Four of these hold a microplate up at its corners, so that a bulk dispenser can fill it. Each carries one corner and keeps the plate from sliding when the deck moves.

The datum is the outer of two M3 tapped holes in a tray's floor. The other lies 15.5 mm from it, along the 45-degree diagonal towards the plate's centre.

- The plate's underside is 41 above the floor.
- The two guiding faces at the plate's corner meet 15.8 outward from the datum on the diagonal, at right angles and symmetrical about it.
- The plate is set down by hand, without looking closely.
- The tray's end wall is 6.5 from the datum hole's centre and 13.5 high.
- A pulley passes 46 above the floor.
- Worst load: the pipette runs into the plate with 254 N, its drive's peak of 220 and its weight of 34, all on one post.
- Screws can be reached only from above.
- 600 a year; buffers and alcohol.

Screws reached from above through a 41 mm post mean two deep wells, and the head overhangs the legs. Milling that takes several set-ups. Sintering in PA12 builds it in one piece, and no tool is needed for 600 a year.

Two 12 mm columns stand over the holes, joined by a 7 mm web. Each is a tube: a 7 mm well takes screw head and driver down to a 4 mm foot. The two rings have 149 mm² between them, so 254 N gives 1.7 MPa on average. The head is loaded harder: the plate's rim stands on it about 5 mm outside the outer column, and 254 N × 5 mm on a section 17 wide and 4 thick (45 mm³) bends it with 28 MPa. Sintered PA12 bears about 45.

The outer column's radius of 6 clears the tray's wall by 0.5. Above the wall the head widens to 17 mm and is 4 thick. Two fences, 2 thick and 3.5 high, form the corner. A 1 mm chamfer on their inner edges leads the plate in. The top is at 44.5, which leaves 1.5 under the pulley.

The model, in CadQuery:

```python
"""Corner post."""

import math
import cadquery as cq

CLEARANCE = {2: 2.4, 2.5: 2.9, 3: 3.4, 4: 4.5, 5: 5.5}  # ISO 273 medium
COUNTERBORE = {2.5: 5.2, 3: 6.2, 4: 8}

# four posts, their datum holes 53 and 32 from the plate's middle, make a nest of 128.3 x 86.3
pitch, d, web, h = 15.5, 12, 7, 41
plate_width, plate_thickness = 17, 4
tail, nest, wall, fence_height, lead_in, foot = 7.5, 15.8, 2, 3.5, 1, 4

half = plate_width / 2
tip, centres = nest + wall * math.sqrt(2), [(0, 0), (-pitch, 0)]

columns = cq.Workplane("XY").pushPoints(centres).circle(d / 2).extrude(h)
rib = cq.Workplane("XY", origin=(-pitch, 0, 0)).box(pitch, web, h, centered=(False, True, False))

plate = (
    cq.Workplane("XY", origin=(0, 0, h - plate_thickness))
    .polyline([(-pitch - tail, -half), (tip - half, -half), (tip, 0), (tip - half, half), (-pitch - tail, half)])
    .close()
    .extrude(plate_thickness)
    .edges("|Z and <X")
    .fillet(3)
)

fence = (
    cq.Workplane("XY", origin=(0, 0, h))
    .polyline([(tip - half, -half), (tip, 0), (tip - half, half), (nest - half, half), (nest, 0), (nest - half, -half)])
    .close()
    .extrude(fence_height)
    .faces(">Z")
    .edges(">>X[1]")  # the two long inner edges
    .chamfer(lead_in)
)

post = columns.union(rib).union(plate).union(fence)

result = (
    post.copyWorkplane(cq.Workplane("XY", origin=(0, 0, h)))
    .pushPoints(centres)
    .cboreHole(CLEARANCE[3], COUNTERBORE[3] + 0.8, h - foot)
)
```
